Ten pivot pins in a lifting arm must not creep out sideways. Each end gets one retainer, and one design has to serve both pin sizes.

- Large pins: 30 mm in diameter, ending 0.5 mm below the outer face of the plate they sit in.
- Small pins: 25 mm in diameter, ending level with the plate's face.
- Every pin has an M10 thread in the centre of each end, for a hexagon screw with a 16 mm head.
- On the large pins the retainer must bear on the plate, not on the pin, so that the screw draws the joint together.
- Fitters remove it with a spanner.
- Yearly need: 3,000.

A disc of 38 mm overlaps the plate by 4 mm all round a 30 mm pin and by 6.5 mm round a 25 mm one, so one part does for both.

On the large pins the disc bridges a 0.5 mm gap while the screw pulls at its centre. That bends it, so I take C45, which yields later than mild steel, at 5 mm thick. It still doesn't stand the full torque of an M10 screw. The head presses at a radius of 7.3 mm and the plate's edge holds at 15 mm, a lever of 7.7 mm. With normalised C45 at 305 MPa, the disc dishes for good at 305 × 5²/4 × (19 − 5.25) × 2π / 7.7 = 21 kN. A class 8.8 screw at its usual 49 N m pulls about 49 / (0.2 × 0.010) = 24.5 kN, and would bend the disc toward the pin. So the screws on the large pins are tightened to 20 N m, with a torque wrench and thread locker: that pulls 10 kN, half of what the disc stands.

The bar is bought at 38 mm, so the lathe only faces, drills, chamfers and parts off, which keeps the work on 3,000 pieces short.

The 10.5 mm hole holds the disc close to centre on the M10 screw, so the narrow overlap stays even. A 1 mm chamfer takes the sharp edge off the outer face, where hands and sleeves pass.

The part in CadQuery (millimetres):

```python
"""Pin cap."""

import cadquery as cq

LEAD_IN = 1
PIN_CAP_D, PIN_CAP_T, PIN_CAP_HOLE = 38, 5, 10.5

result = (
    cq.Workplane("XY")
    .circle(PIN_CAP_D / 2)
    .extrude(PIN_CAP_T)
    .faces(">Z")
    .edges()
    .chamfer(LEAD_IN)
    .faces(">Z")
    .workplane()
    .hole(PIN_CAP_HOLE)
)
```
